- Covers the wheels on one side of a tracked robot, from behind its separate nose cover to the rear sprocket. Datum: robot's middle and ground; (rearward, up) in mm.
- Nose cover: ends at −283.5.
- Sprocket: axis (462, 226); the track's inner face runs round it at radius 84.5. The track's lower run has its inner face 14 up.
- Posts, M5: (−220, 216), (420, 112), (−191.7, 90), (25, 90), (241.7, 90).
- A box tube, 19 square with a 1.5 wall, will be bonded behind the cover, centred 216 up, from 10 to 532. M5 screws pass through both at 25 and 315, into posts, and at 520, into a nut.
- When the robot turns, its tail can sweep into a post: 200 N inward at (530, 226).
- Stones, mud, rain. 50 a year, left and right.

On its own a thin sheet would fail at the tail. 200 N acts 110 mm past the last post, 22 N m, and over about 150 mm of 1.52 mm sheet that is some 380 MPa, above the yield of 6061-T6. With the tube behind it, the load goes to the post at 315: 200 × 215 = 43 N m, about 75 MPa in the plain tube and roughly double where it is drilled for the post. So the sheet can stay at 1.52 mm and only has to keep its shape and stop stones.

The cover begins 3 mm behind the nose cover. Its tail is round, radius 78 about the sprocket's axis, and stays inside the track's 84.5. The lower edge runs 34 mm above the ground, 20 above the track's lower run, and the top dips between the ends.

Eight 5.5 mm holes match the posts and the tube. It is flat and laser-cut, so the same blank turned over serves the other side, and it is powder coated.

CAD program (CadQuery, mm):

```python
"""Side cover."""

import math
import cadquery as cq

THIN = 1.52
COVER_T = THIN
CLEAR = {2.5: 2.9, 3: 3.4, 4: 4.5, 5: 5.5, 6: 6.6, 8: 9, 12: 12.5}
BAND = 6
RIB_H = 8
ROAD_D = 100
SPROCKET_AT = (462, 226)
IDLER_AT = (-462, 192)
ROAD_Z = ROAD_D / 2 + BAND + RIB_H
ROAD_ENDS, ROAD_WHEELS = (-300, 350), ("front", "second", "third", "rear")
ROAD_PITCH = (ROAD_ENDS[1] - ROAD_ENDS[0]) / (len(ROAD_WHEELS) - 1)
ROAD_AT = [(ROAD_ENDS[0] + k * ROAD_PITCH, ROAD_Z) for k in range(len(ROAD_WHEELS))]
COVER_END_R, COVER_FOOT_R, COVER_SEAM, SEAM_GAP = 78, 30, -282, 3
COVER_DIP, COVER_BLEND = [(-405, 281), (-300, 240), (410, 232), (450, 312)], 14  # between its ears
BAYS_Y = [y + ROAD_PITCH / 2 for y, _ in ROAD_AT[:-1]]
LOBE_Z = 90
RAIL_Z = 216
RAIL_BOLT = 520
COVER_STANDOFFS = [(-220, RAIL_Z), (420, 112), *[(y, LOBE_Z) for y in BAYS_Y]]
RAIL_STANDOFFS = [(25, RAIL_Z), (315, RAIL_Z)]
RAIL_SCREWS = [*RAIL_STANDOFFS, (RAIL_BOLT, RAIL_Z)]


def tangents(wheels):
    """For wheels (y, z, radius) in anticlockwise order: the bearing at which a band leaves each."""
    return [math.atan2(b[1] - a[1], b[0] - a[0]) - math.acos((a[2] - b[2]) / math.dist(a[:2], b[:2])) for a, b in zip(wheels, wheels[1:] + wheels[:1])]


def tight_band(wheels):
    """The line of a band drawn tight round these wheels."""
    def on(wheel, angle):
        return wheel[0] + wheel[2] * math.cos(angle), wheel[1] + wheel[2] * math.sin(angle)

    leaves = tangents(wheels)
    band = cq.Workplane("XY").moveTo(*on(wheels[0], leaves[-1]))
    for k, wheel in enumerate(wheels):
        meets, wrap = leaves[k - 1], (leaves[k] - leaves[k - 1]) % math.tau
        if k > 0:
            band = band.lineTo(*on(wheel, meets))
        band = band.threePointArc(on(wheel, meets + wrap / 2), on(wheel, meets + wrap))
    return band.close()


def side_plate(thickness):
    """Round ends inside the track's loop, with a dip between them; x runs rearward, y up."""
    ends = [(*SPROCKET_AT, COVER_END_R), (*IDLER_AT, COVER_END_R), (*ROAD_AT[0], COVER_FOOT_R), (*ROAD_AT[-1], COVER_FOOT_R)]
    dip = cq.Workplane("XY").polyline(COVER_DIP).close().extrude(thickness)
    return (
        tight_band(ends)
        .extrude(thickness)
        .cut(dip)
        .edges("|Z")
        .filter(lambda e: COVER_DIP[0][0] < e.Center().x < COVER_DIP[-1][0] and e.Center().y > SPROCKET_AT[1])
        .fillet(COVER_BLEND)
    )


thickness = COVER_T
screws = COVER_STANDOFFS + RAIL_SCREWS

beyond_seam = cq.Workplane("YZ", origin=(COVER_SEAM + SEAM_GAP / 2, 0, 0)).rect(1000, 1000).extrude(-500)

result = (
    side_plate(thickness)
    .cut(beyond_seam)
    .faces(">Z")
    .workplane(origin=(0, 0, 0))
    .pushPoints(screws)
    .hole(CLEAR[5])
)
```
